Third rung from the top on the outer section of a telescopic ladder, where the side rails already splay. Datum: the ladder's middle, and the rung's own axis.

- Side rails: aluminium channels at 7 degrees. Each offers a flat flange, 27.5 mm wide, to the back of the rung. At this height the flanges run from about 180.6 to 208.3 mm on each side, and the rail's outer edge is at 209.8 mm. The inner section slides behind them, so nothing may pass through.
- End covers fit over the rung's ends. Each has a wall that reaches in from the rail's outer edge, 2.5 mm at the flange and, with its draft, 2.95 mm at the rung's front, and a 6 mm peg that enters the rung's front, 13.5 mm in from that edge. Two barbed arms hold each cover: they snap 0.5 mm deep into a groove above and a groove below, 7.4 mm from the rung's back.
- The same section serves the top rung, in which a round slider of 20.8 mm must be guided above, below and at both sides with 0.4 mm of play.
- Load: 1,470 N at midspan, either way up, many times over.
- Tread at least 20 mm deep, safe when wet.
- 40,000 a year.

A square tube gives a flat back to lay on the flanges and a flat tread both ways up. I extrude it in 6061-T6, 26 mm square, and saw it to 412.8 mm. That ends it 3.4 mm inside the rails' outer edges, which clears the covers' walls by 0.45 mm at the rung's front. Ending 3 mm inside, it would clear them by only 0.05 mm there, less than a saw holds. It is welded to the flanges above and below.

Bending wants metal under the treads, so those walls are 2.2 mm and the sides 1.5. The bore would then be 21.6 mm high but 23 wide. A low rib inside each side brings the width to 21.6 as well, which guides the slider in the top rung and saves a die.

Over 361 mm between the flanges the load gives 133 N·m, and on 1,170 mm³ that is 113 MPa. Yield is at 240, but for many loads I'd like to stay near 100, so this rung needs an endurance test.

Seven grooves above and below give grip, and the second from the back on each face takes the covers' barbs. Two 6.3 mm holes in the front, at 196.3 mm from the middle, take the pegs.

The part in FreeCAD (millimetres):

```python
"""Middle rung."""

import FreeCAD as App
import Part
from FreeCAD import Vector
from math import radians, tan

PITCH = 280
RUNGS = 4
FIRST_RUNG = 139
RUNG_AT = [FIRST_RUNG + k * PITCH for k in range(RUNGS)]
RAIL_X = 163
RAIL_W = 22
INNER_RUNG = 28
RUNG = 26
RUNG_R = 3.5
RUNG_SIDE, RUNG_TREAD = 1.5, 2.2  # walls
GUIDE_RIB = 3  # the width of the rib inside each side; wall and rib together are as thick as the tread
GROOVES, GROOVE_PITCH, GROOVE_W, GROOVE_DEEP = 7, 2.8, 1.5, 0.7
SWELL = 0.2
WINDOW = INNER_RUNG + 2 * SWELL
PLAY = 0.8
WEB = 2.2
RELIEF = 3.2
WEB_X = RAIL_X + RAIL_W / 2 + PLAY + RELIEF + WEB
KNEE = 457
SPLAY = 7
COVER_L = 26
COVER_WALL = 2
COVER_IN = COVER_L / 2 + 0.5
PEG_L = 5
PEG_HOLE = 6.3
RUNG_IN = COVER_IN - COVER_L / 2 + COVER_WALL + 0.9  # the wall's draft takes 0.45 of this at the rung's front, and the rest is for the saw
PLUG_D = 22
LIFT = (WINDOW - PLUG_D) / 2 - RUNG_TREAD  # the inner section's rungs rest on round lock plugs, PLUG_D across, so the outer rungs lie this much higher


def web_x(down):
    """The outside of the channel's web, so far down the ladder."""
    return WEB_X + max(down - KNEE, 0) * tan(radians(SPLAY))


k = 2
cover_x = round(web_x(RUNG_AT[k] - LIFT) - COVER_IN, 1)
rung_length = round(2 * (web_x(RUNG_AT[k] - LIFT) - RUNG_IN), 1)


def bar(width, height, y=0, z=0):
    """A bar as long as the rung, centred on y and z."""
    corner = Vector(-rung_length / 2, y - width / 2, z - height / 2)
    return Part.makeBox(rung_length, width, height, corner)


def round_bar(width, height, radius):
    """A centred bar with its long edges rounded."""
    shape = bar(width, height)
    long_edges = [e for e in shape.Edges if e.Length > rung_length / 2]
    return shape.makeFillet(radius, long_edges)


bore = round_bar(RUNG - 2 * RUNG_SIDE, RUNG - 2 * RUNG_TREAD, RUNG_R - RUNG_SIDE)

# Serrated above and below, since either end of the ladder may stand on the floor.
grooves = [
    bar(GROOVE_W, 2 * GROOVE_DEEP, (i - (GROOVES - 1) / 2) * GROOVE_PITCH, side * RUNG / 2)
    for i in range(GROOVES)
    for side in (-1, 1)
]

# They make the bore as wide as it is high, so that in the top rung it guides the slider.
guide_ribs = [
    bar(RUNG_TREAD, GUIDE_RIB, side * (RUNG - RUNG_TREAD) / 2)
    for side in (-1, 1)
]

# In the front of the outer rung, under the covers.
peg_holes = [
    Part.makeCylinder(
        PEG_HOLE / 2,
        2 * PEG_L,
        Vector(side * cover_x, -RUNG / 2 - PEG_L, 0),
        Vector(0, 1, 0),
    )
    for side in (-1, 1)
]

rung = round_bar(RUNG, RUNG, RUNG_R).cut(bore).cut(grooves)
rung = rung.fuse(guide_ribs).removeSplitter()
rung = rung.cut(peg_holes)

result = rung
Part.show(result)
```
